- Need: ten a year, two per robot.
- Job: turn a road wheel from a toothed belt, and keep the wheel's two bearings in their seat.
- Datum: the wheel's inboard face, a 52 mm boss.
- Wheel: 31.98 mm bearing seat, with the bearing's outer ring 2.5 mm inside the face; its inner ring is 23.8 mm across. Three M3 screws come through from outside on a 44 mm circle and reach 4.5 mm past the face.
- A fixed 23 mm axle passes through the middle.
- Belt: 3 mm pitch HTD, 9 mm wide, 270 mm long, 1:1 at 75 mm centres, its middle 10.25 mm inboard of the face. The other pulley guides only its inboard edge.
- A fixed plate stands 20 mm inboard.
- Torque: 1.5 N m when braking.

A 270 mm belt at 75 mm centres leaves 120 mm for two half turns, so 40 teeth. The braking torque pulls the belt with 1.5 / 0.0191 = 79 N.

The piece is turned from 6061-T6 and its teeth are milled; at this number no tool pays. A 31.95 mm spigot centres it in the bearing seat and reaches 2.5 mm in, just to the outer ring, so the same three screws hold pulley and bearings. Spigot, flange and bore are cut in one chucking and run true to each other.

The 52 mm flange is 5 mm thick, to give the M3 threads their length, and guides the belt's outboard edge. The toothed part is 10.5 mm wide for the 9 mm belt and ends 4.5 mm short of the plate. The 26 mm bore clears the axle by 1.5 mm all round and leaves 4.5 mm under the tooth grooves.

CAD program (build123d, mm):

```python
"""Wheel pulley. z runs inboard from the flange's belt side; the wheel's inboard face lies at z = -5."""

from build123d import *

WHEEL_BEARING = (20, 32, 7, 23.8)
RIM_SEAT = WHEEL_BEARING[1] - 0.02  # N7
PULLEY_PCD = 44
PULLEY_SCREWS = 3
PULLEY_TEETH = 40
PULLEY_D = 37.44
GROOVE_D = 2.2
GROOVE_R = 18.6
PULLEY_W = 10.5
PULLEY_BLANK, TOOTH_LEAD = 41, 0.7
WHEEL_PULLEY_OUTSIDE = [(31.2, -7.5), (RIM_SEAT - 0.03, -7.1), (RIM_SEAT - 0.03, -5), (51, -5), (52, -4.5), (52, -0.5), (51, 0), (PULLEY_BLANK, 0), (PULLEY_BLANK, PULLEY_W)]
WHEEL_PULLEY_INSIDE = [(27, -7.5), (26, -7), (26, PULLEY_W - 0.5), (27, PULLEY_W)]
DOWN = (Align.CENTER, Align.CENTER, Align.MAX)


def turned(outside, inside=None):
    """A round piece from its two profiles, (diameter, z), both listed from the same end; solid if there is no inside."""
    inside = inside or [(0, outside[0][1]), (0, outside[-1][1])]
    with BuildPart() as piece:
        with BuildSketch(Plane.XZ):
            Polygon(*[(d / 2, z) for d, z in outside + inside[::-1]], align=None)
        revolve(axis=Axis.Z)
    return piece.part


def pulley_gaps():
    """What is cut from a pulley's blank to leave its round-bottomed teeth, with a lead-in for the belt."""
    with BuildPart() as gaps:
        with BuildSketch():
            Circle(PULLEY_BLANK / 2 + 1)
            Circle(PULLEY_D / 2, mode=Mode.SUBTRACT)
            with PolarLocations(GROOVE_R, PULLEY_TEETH):
                Circle(GROOVE_D / 2)
        extrude(amount=PULLEY_W)
        add(turned([(PULLEY_D + 2, PULLEY_W), (PULLEY_D + 2, PULLEY_W - TOOTH_LEAD - 1)], [(PULLEY_D - 2 * TOOTH_LEAD, PULLEY_W)]))
    return gaps.part


with BuildPart() as pulley:
    add(turned(WHEEL_PULLEY_OUTSIDE, WHEEL_PULLEY_INSIDE))
    add(pulley_gaps(), mode=Mode.SUBTRACT)
    with PolarLocations(PULLEY_PCD / 2, PULLEY_SCREWS):
        Cylinder(1.5, 6, align=DOWN, mode=Mode.SUBTRACT)

result = pulley.part
```
